- Reaches forward from the front axle beam of a tracked barn machine; carries one end of the tie between the track frames and the hood over a drive motor.
- Datum: the tie's M12 screw axis, running sideways. The tie's 50 mm round end seats on the arm's inner face.
- Axle beam: front face 124 mm behind the datum, from 50 below to 1 above it. Its corners are rounded to 9.5 mm, so it is flat only from 40.5 to 8.7 below.
- Hood: its side sheet lies on the inner face, with two M8 screws level with the datum, 65 and 120 ahead. Its front sheet is 156 ahead. The hood reaches 176 outboard of the inner face and hangs on the arm alone.
- A floor sill comes down to 10 above the datum, between 35 and 137 behind it.
- Load: a boot on the hood, 1,000 N down, as far ahead as the front screw and 88 outboard of the inner face, in the middle of the hood's width.
- Slurry and hose-down. 40 a year.

The sill decides the outline. The arm has to run low beneath it, then rise in front to surround the tie and hood screws. A flat plate cut by laser does this in one piece, with no bend or joint.

I use 9.53 mm S235. At the weld the arm is 45.8 mm high, which covers the flat of the axle beam's face and stays 10 mm under the sill. Its ends stand off the beam's round corners, by up to 5 mm at the top. The root is welded through its full thickness and the weld fills these gaps against slurry, but I count on the 31.8 mm flat only. The boot acts 244 mm away: 244 N m on 9.53 x 31.8² / 6 = 1,606 mm³ gives 152 MPa. It also stands 83 mm to the side of the plate's middle: 83 N m of twist on 0.27 x 31.8 x 9.53² = 780 mm³ gives 106 MPa of shear, halfway up the plate's sides. At the top and bottom edges, where the bending peaks, the shear is three quarters of that, 80 MPa. Taken together there, √(152² + 3 x 80²) = 206 MPa, under 235 without any help from the tie.

Ahead of the sill the plate steps up to 32 mm above the datum, so the tie's round end seats fully. Its hole is 13.5 mm, which leaves the M12 some room to find the tie after welding. The hood screws go into M8 threads in the plate itself, 1.2 diameters deep, so no nuts are needed inside the hood. They are tapped after welding.

The part in OpenSCAD (millimetres):

```openscad
// Nose arm, drawn lying flat: the tie's screw axis is z, x runs to the rear and y up.

$fn = 96;

T10 = 9.53;
MID = 50.8;
WIDE = 101.6;
CLEAR_12 = 13.5;
TRACK_R = 150;
AXLE_BEAM_Z = 100;
AXLE_BEAM_TOP = AXLE_BEAM_Z + MID;
TIE_Y = 25;
HOOD_SCREWS = [[-95, 150], [-40, 150]];
FRONT_Y = 200;

origin = [TIE_Y, TRACK_R];
root = FRONT_Y - WIDE / 2;

function unit(v) = v / norm(v);

// Points of the arc with radius r that rounds a corner between its neighbours.
function rounded_corner(before, corner, after, r) =
    let (
        back = unit(before - corner),
        on = unit(after - corner),
        half = acos(back * on) / 2,
        centre = corner + unit(back + on) * r / sin(half),
        start = corner + back * r / tan(half) - centre,
        first = atan2(start.y, start.x),
        sweep = sign(cross(-back, on)) * (180 - 2 * half),
        steps = max(2, ceil($fn * abs(sweep) / 360))
    )
    [for (i = [0 : steps]) centre + r * [cos(first + sweep * i / steps), sin(first + sweep * i / steps)]];

// A face from corners [x, y] or [x, y, radius].
module outline(corners) {
    count = len(corners);
    xy = [for (c = corners) [c.x, c.y]];
    polygon([
        for (k = [0 : count - 1])
            each len(corners[k]) > 2
                ? rounded_corner(xy[(k + count - 1) % count], xy[k], xy[(k + 1) % count], corners[k][2])
                : [xy[k]]
    ]);
}

module plate(corners, t, origin = [0, 0]) {
    translate([-origin.x, -origin.y, 0])
        linear_extrude(height = t, center = true)
            outline(corners);
}

module holes(d, points, origin = [0, 0]) {
    for (p = points)
        translate([p.x - origin.x, p.y - origin.y, 0])
            cylinder(h = 200, d = d, center = true);
}

difference() {
    plate([
        [root, AXLE_BEAM_Z + 4],
        [root, AXLE_BEAM_TOP - 1],
        [58, AXLE_BEAM_TOP - 1, 5],
        [55, 182, 20],
        [-118, 182, 15],
        [-118, 118, 15],
        [0, AXLE_BEAM_Z + 4, 50]
    ], T10, origin);
    holes(CLEAR_12, [[0, 0]]);
    holes(8, HOOD_SCREWS, origin);
}
```
